Design the holder for the nose wheel of a small rolling toy. It hangs under two bracket feet, whose flat undersides are the datum.

An M3.5 screw comes down through each foot, 13.8 mm to either side of the middle, with a nut below that is 6 mm across flats and 2.8 mm thick. The wheel's axle is a plain rod, 3.8 mm thick and 76 mm long, which turns 19.9 mm below the datum. The wheel is 36.2 mm in diameter with its tyre stretched on, and 15 mm wide. It grips the rod at its middle, but there are no collars: it may drift 3.5 mm to either side, where the flat side of its 14.6 mm wide tyre meets a nut.

The axle's skew from play must stay below 0.7 degrees, or the toy veers off. At worst the wheel carries the whole weight, 3.2 N. Other builds from the same set use holes on a 12.7 mm grid, and the holder should suit them too. 30,000 a year, for indoor floors.

Skew sets the width. A 4.2 mm hole gives the rod 0.4 mm of play, so 0.7 degrees needs legs at least 33 mm apart. I make the U 42 mm wide outside. The legs' middles are then 41.2 mm apart, the skew is 0.56 degrees, and the nuts' corners have nearly 3 mm to the legs.

The piece is 0.8 mm DC01 steel from a progressive die. Both axle holes are punched at one station so that they stay in line. The load lifts the rod 0.2 mm in its holes, so the tyre runs 19.9 − 0.2 − 18.1 − 0.8 = 0.8 mm under the web.

With the wheel against a nut, the nearer leg carries 3.2 N × (20.6 + 3.5) / 41.2 = 1.87 N. That bends the web over the 6.8 mm from screw to leg: 1.87 N × 6.8 mm / 0.83 mm³ = 15 MPa.

For other builds, the web's slots run from 12.7 to 13.8 mm off the middle, so they take grid parts as well as these feet. A second pair of leg holes sits one pitch above the axle, and there is a hole in the middle of the web.

The part in CadQuery (millimetres):

```python
"""Nose fork, drawn upside down: z = 0 is the web's face against the feet's undersides, and the legs point to +z."""

import cadquery as cq

PITCH = 12.7
WIDTH = 12
HOLE = 4.2
SHEET = 0.8
BEND_R = 0.6
HOLE_SET = 7.2  # from a bracket's outer face to the first hole of its leg
DOUBLE_WIDTH = 13.8
FRAME_Y = DOUBLE_WIDTH / 2  # from the toy's middle to the side strips that the feet's brackets are bolted to
ANGLE_FOOT = 7.7
ROOT_Y = FRAME_Y - SHEET + ANGLE_FOOT
FORK_WIDTH = 42
SIDES = (-1, 1)


def channel(width, depth, length=WIDTH):
    """A U of sheet: its web lies on z = 0, and its legs rise at both ends of y."""
    inside = (
        cq.Workplane("XY", origin=(0, 0, SHEET))
        .box(length, width - 2 * SHEET, depth, centered=(True, True, False))
        .edges("|X and <Z")
        .fillet(BEND_R)
    )
    return (
        cq.Workplane("XY")
        .box(length, width, depth, centered=(True, True, False))
        .edges("|X and <Z")
        .fillet(BEND_R + SHEET)
        .cut(inside)
    )


def u_bracket(width, leg_holes):
    """A U with round-ended legs and a hole in the middle of its web."""
    leg = (
        cq.Workplane("XZ")
        .slot2D(2 * leg_holes[-1] + WIDTH, WIDTH, 90)
        .extrude(width, both=True)
    )
    holes = (
        cq.Workplane("XZ")
        .pushPoints([(0, z) for z in leg_holes])
        .circle(HOLE / 2)
        .extrude(width, both=True)
    )
    web_hole = cq.Workplane("XY").circle(HOLE / 2).extrude(SHEET, both=True)
    return channel(width, leg_holes[-1] + WIDTH).intersect(leg).cut(holes).cut(web_hole)


slots = (
    cq.Workplane("XY")
    .pushPoints([(0, side * (PITCH + ROOT_Y) / 2) for side in SIDES])
    .slot2D(ROOT_Y - PITCH + HOLE, HOLE, 90)
    .extrude(SHEET)
)

result = u_bracket(FORK_WIDTH, [HOLE_SET, HOLE_SET + PITCH]).cut(slots)
```
